- Job: hold one micro servo lying across a small brick-built robot, and form half of the saddle in which each wheel axle's inner end lies.
- Datum: centre of the underside; x along the robot, y across, z up. Sizes in mm.
- Below: stud rows at y ±20, x -8, 0 and 8. The wall layer above starts at z 3.2 and grips studs at the same places.
- Servo: case x -14.1 to 8.9, y -15.9 to 7.1, z 6.1 to 18.3. Output toward +y at x -8, with a 4.2 boss. A lug 2.4 thick leaves the +x end at y 0.6. The lug at the -x end is clipped off.
- A side wall stands at y -16.1. At the -x end, a step on the neighbouring end plate stands at x -14.4, from z 6.0 to 8.1. A ceiling holds the servo down and caps the journals.
- Wheel axles: axis x 12, z 12.2; journals 4.7 across, between collars at y 5.9 and 9.1 on both sides. An identical mount, turned half round, faces this one across that axis.
- Loads: 0.16 N m motor reaction; 13 N on a journal.
- The servo must lift out without tools.
- Two a year.

The servo has to drop in from above and stay put without screws, so I make a 3 x 6 stud plate with an open cradle on it. At two a year this is a PA12 powder print, made with the cradle up.

The bed is at z 6.0, 0.1 below the case. Walls 1 mm thick and 3 mm high stand only at the +x end and on part of the output side. The neighbouring wall closes the far side, and the step on the end plate closes the -x end, 0.3 mm from the case. The output side is open for the gear boss, and a 3 mm slot lets the lug through. Motor reaction presses on the bed: 160 N mm over about 16 mm is 10 N. Two wells leave the bed as ribs and save powder.

Two blocks, each 3 mm wide, rise to z 11.0 beside the wheel axis, hollowed to 4.9 mm for the 4.7 mm journals. They fit between the collars with 0.2 mm of float. They stop 1.2 mm below the axis, so the axles can be laid in from above.

CAD program (CadQuery, mm):

```python
"""Servo mount. A 3 x 6 plate with a cradle into which the servo drops, and one half of each wheel axle's saddle."""

import math
import cadquery as cq

M = 8.0  # stud pitch
PLAY = 0.2  # elements are this much under the grid
WIDE = M - PLAY
PLATE_H, BRICK_H = 3.2, 9.6
ROOF = 1.2
TIGHT = 0.08  # interference of studs, plain pins and cross bores, on the diameter, as stock elements have it; prints are fitted to them
SOCKET_D = 4.8  # toy-brick stud socket
STUD_D, STUD_H = SOCKET_D + TIGHT, 1.7
GRIP_H = PLATE_H - ROOF  # depth of a socket
TUBE_D = 2 * (M / math.sqrt(2)) - SOCKET_D  # tube between four studs
HOLE_D, HOLE_Z = 4.9, 5.8  # toy-brick cross hole, and its height in a brick
LEAD = 0.3  # lead-in chamfer
EDGE = 0.15  # edge break of bricks and plates
SIDE_Y = 2.5 * M
Z_TIE = BRICK_H + PLATE_H
Z_END = Z_TIE + PLATE_H
Z_MOUNT = Z_TIE + BRICK_H
Z_SILL = Z_END + BRICK_H
Z_BEARING = Z_SILL + PLATE_H
AXLE_Z = Z_BEARING + HOLE_Z
MODULE, PINION_TEETH, GEAR_TEETH = 1.0, 16, 24
SERVO_X = MODULE * (PINION_TEETH + GEAR_TEETH) / 2
SERVO_L, SERVO_W, SERVO_H, SERVO_NOSE = 23.0, 12.2, 23.0, 6.1  # SG90 servo case
SERVO_LUG_T = 2.4
SERVO_LUG_Z = 16.5
SERVO_Y = WIDE / 2 + PLAY - SIDE_Y  # bottom of the servo's case, against the side wall
CRADLE_WALL, CRADLE_H, CRADLE_PLAY = 1.0, 3.0, 0.1  # a servo is shut in between its cradle and the ceiling
Z_BED = AXLE_Z - SERVO_W / 2 - CRADLE_PLAY
SADDLE_Y, SADDLE_W, SADDLE_DROP = 6.0, 3.0, 1.2  # lower half of a wheel axle's inner bearing


def shell(nx, ny, height):
    """The hollow box of a brick or plate, with the tubes that grip the studs beneath."""
    a, b = (nx - 1) * M + SOCKET_D, (ny - 1) * M + SOCKET_D
    cavity = cq.Workplane("XY").rect(a, b).extrude(height - ROOF)
    tubes = (
        cq.Workplane("XY")
        .rarray(M, M, nx - 1, ny - 1)
        .circle(TUBE_D / 2)
        .circle(SOCKET_D / 2)
        .extrude(GRIP_H)
    )
    return (
        cq.Workplane("XY")
        .rect(nx * M - PLAY, ny * M - PLAY)
        .extrude(height)
        .edges("|Z or >Z")
        .chamfer(EDGE)
        .cut(cavity)
        .union(tubes)
    )


axis_x, axis_z = 1.5 * M, AXLE_Z - Z_MOUNT  # the wheel axles, from the plate's centre
bed = Z_BED - Z_MOUNT
end = SERVO_L - SERVO_NOSE - SERVO_X + axis_x + CRADLE_PLAY
front, y0, y1 = PLAY / 2 - axis_x, SERVO_Y - CRADLE_PLAY, SERVO_Y + SERVO_H + CRADLE_PLAY

studs = (
    cq.Workplane("XY", origin=(0, 0, PLATE_H))
    .rarray(M, 2 * SIDE_Y, 3, 2)
    .circle(STUD_D / 2)
    .extrude(STUD_H)
    .faces(">Z")
    .edges()
    .chamfer(EDGE)
)
cradle = cq.Workplane("XY", origin=(front + LEAD, y0 + LEAD, PLATE_H)).box(
    end + CRADLE_WALL - front - LEAD,
    y1 - y0 - LEAD + CRADLE_WALL,
    bed + CRADLE_H - PLATE_H,
    centered=False,
)
saddles = (
    cq.Workplane("XY", origin=(end + 0.02, 0, PLATE_H))
    .rarray(1, 2 * SADDLE_Y + SADDLE_W, 1, 2)
    .box(axis_x - PLAY - end, SADDLE_W, axis_z - SADDLE_DROP - PLATE_H, centered=(False, True, False))
)
axle = (
    cq.Workplane("XZ", origin=(axis_x, 0, axis_z))
    .circle(HOLE_D / 2)
    .extrude(SADDLE_Y + SADDLE_W + 0.5, both=True)
)

seat = cq.Workplane("XY", origin=(front, y0, bed))
case = seat.box(end - front, y1 - y0, CRADLE_H, centered=False)  # the case
boss = seat.box(2 * M - 1.5, y1 - y0 + M, CRADLE_H, centered=False)  # its gear boss
lug = cq.Workplane("XY", origin=(end - 1, SERVO_Y + SERVO_LUG_Z - LEAD, bed)).box(
    M, SERVO_LUG_T + 2 * LEAD, CRADLE_H, centered=False
)  # its lug
wells = (  # two wells leave a bed of three ribs
    cq.Workplane("XY", origin=((front + LEAD + end) / 2, (y0 + y1) / 2, PLATE_H))
    .rarray((end - front - ROOF) / 2, 1, 2, 1)
    .rect((end - front - 3 * ROOF) / 2 - LEAD, y1 - y0 - 2 * (LEAD + CRADLE_WALL))
    .extrude(bed - PLATE_H)
)

result = (
    shell(3, 6, PLATE_H)
    .union(studs)
    .union(cradle)
    .union(saddles)
    .cut(axle)
    .cut(case)
    .cut(boss)
    .cut(lug)
    .cut(wells)
)
```
